Something has to set the end play of a small motor's rotor, between a retaining clip and the lower ball bearing. End play must come out at 0.02 to 0.07 mm, but the bearings' widths vary, so the gap from clip to inner ring runs from about 0.17 to 0.37 mm.

The part goes over the end of a 1.49 mm shaft before the clip is fitted. The inner ring's flat face runs from 1.7 to 2.2 mm diameter. Round it is a fixed shield, sunk 0.1 mm, and the fixed outer ring starts at 3.4 mm. The clip is 3.0 mm across and is cut away inside 2.1 mm except at three prongs. A thrust of 0.8 N passes through. Two million motors a year, one in each.

A flat washer does this, if its thickness can be chosen for each motor. I make it in 0.15, 0.2, 0.25 and 0.3 mm; 0.05 mm steps match the permitted band of end play. The nominal one is 0.2 mm.

The bore is 1.6 mm, which drops over the shaft with about 0.05 mm to spare each side and still covers the inner ring's whole face. The outside is 2.4 mm. That reaches past the ring to the solid part of the clip, so the thrust doesn't rest on the prongs alone, and it stays well inside the outer ring. The slight overhang is clear of the sunk shield.

Brass C260 strip comes in these gauges and blanks cleanly. One pierce-and-blank die serves all four thicknesses, and tumbling takes off the burr that would otherwise upset the measured play.

CAD program (CadQuery, mm):

```python
"""Shim."""

import cadquery as cq

SHIM_D = 2.4
SHIM_BORE = 1.6
SHIM_T = 0.2  # picked from 0.15, 0.2, 0.25 and 0.3 to suit the two bearings' widths

shim = (
    cq.Workplane("XY")
    .circle(SHIM_D / 2)
    .circle(SHIM_BORE / 2)
    .extrude(SHIM_T)
)

result = shim
```
